The back of our laboratory oven needs a removable panel. It carries the mains entry, and a technician takes it off to reach the safety cut-outs. Seen from behind, x runs right from the middle and z up from the base's underside.

The cabinet's rear is one flat plane, 635 wide and 522 high. ST4.2 screws hold at these points:

- housing: x ±93, ±279.5, z 511.5; x ±306.5, z 65.5, 262, 458.5
- base: x ±93, ±279.5, z 11

At z 32 it takes:

- a snap-in cap for a 12.7 hole, x 178
- a breaker with an M11 neck, x 205.5
- an M4 earth screw, x 260.5
- a cord bush for a 20 hole with flats 18 apart, x 285

The wiring bay, from x 202 to 316, must be vented here, with no opening a finger can enter. Insulation lies behind the rest. We build 600 a year.

Since housing and base already offer one flat plane with stiff edges, the panel can be a plain flat sheet with no bends. I use 1.2 mm DC01 steel, turret punched and powder coated. At 629 × 521 mm it stays just inside the cabinet's outline.

Fourteen 4.8 mm holes match the screws. They stand at most 197 mm apart, which holds the thin edge down.

The vents are 99 upright slots, 3 × 25.4 mm, in 11 rows of 9, centred on the bay. They open about 99 × 74 mm² = 73 cm², and 3 mm is too narrow for a finger. The webs between them are 3.35 mm wide. The lowest row starts 58 mm up, clear of the mains fittings.

The breaker's hole is 11.5 mm. The cord's hole keeps its two flats, 18 mm apart, so that a twisted cord can't turn the bush.

Coated all over, the sheet would be insulated from its earth screw, and a loose live wire could make it live. So a circle of 12 mm round the earth screw's hole is masked on the inside before coating, and the screw's lock washer and nut sit on bare steel.

The model, in CadQuery:

```python
"""Rear panel, laid flat: y is the height above the base's underside, and z points out of the cabinet.
The heights in the constants below count from the bench, which lies BASE_Z lower."""

import cadquery as cq

HEIGHT = 520
FOOT_H = 26
RAIL_H = 8
BASE_T = 2
BASE_Z = FOOT_H + RAIL_H
FLOOR_Z = BASE_Z + BASE_T
MID_Z, TOP_Z = FLOOR_Z + HEIGHT / 2, FLOOR_Z + HEIGHT
SKIN_T = 1.2
CLEAR_ST = 4.8
CLEAR = {4: 4.5, 5: 5.5, 6: 6.6}
REAR_W, REAR_TOP_Z = 629, TOP_Z - 1
REAR_ROW_XS, REAR_SIDE_X, REAR_SIDE_PITCH = (-279.5, -93, 93, 279.5), 306.5, 196.5
REAR_UPPER = [(x, TOP_Z - 10.5) for x in REAR_ROW_XS]
REAR_LOWER = [(x, BASE_Z + 11) for x in REAR_ROW_XS]
REAR_SIDES = [(s * REAR_SIDE_X, MID_Z + k * REAR_SIDE_PITCH) for s in (-1, 1) for k in (-1, 0, 1)]
BAY_X = 259
SLOT_L, SLOT_W, SLOT_STEP = 25.4, 3, 38.1
REAR_SLOT_PITCH, REAR_SLOT_COUNT, REAR_SLOT_Z = 6.35, (9, 11), MID_Z - 1
SERVICE_Z, BLANK_X, BREAKER_X, EARTH_X, CORD_X = FLOOR_Z + 30, 178, 205.5, 260.5, 285
SERVICE_HOLE = 12.7
CORD_HOLE = 20
CORD_HOLE_FLATS = 18
BREAKER_NECK = 11

panel = (
    cq.Workplane("XY")
    .box(REAR_W, REAR_TOP_Z - BASE_Z, SKIN_T, centered=(True, False, False))
    .center(0, -BASE_Z)
    .pushPoints(REAR_UPPER + REAR_SIDES + REAR_LOWER)
    .circle(CLEAR_ST / 2)
    .cutBlind(SKIN_T)
    .pushPoints([(BLANK_X, SERVICE_Z)])
    .circle(SERVICE_HOLE / 2)
    .cutBlind(SKIN_T)
    .pushPoints([(BREAKER_X, SERVICE_Z)])
    .circle(BREAKER_NECK / 2 + 0.25)
    .cutBlind(SKIN_T)
    .pushPoints([(EARTH_X, SERVICE_Z)])  # before coating, mask a circle of 12 round this hole on the inside, z = 0
    .circle(CLEAR[4] / 2)
    .cutBlind(SKIN_T)
    .center(BAY_X, REAR_SLOT_Z)
    .rarray(REAR_SLOT_PITCH, SLOT_STEP, *REAR_SLOT_COUNT)
    .slot2D(SLOT_L, SLOT_W, 90)
    .cutBlind(SKIN_T)
)

cord_plane = cq.Workplane("XY", origin=(CORD_X, SERVICE_Z - BASE_Z, 0))
cord_hole = (
    cord_plane.circle(CORD_HOLE / 2)
    .extrude(SKIN_T)
    .intersect(cord_plane.rect(CORD_HOLE_FLATS, CORD_HOLE).extrude(SKIN_T))
)

result = panel.cut(cord_hole)
```
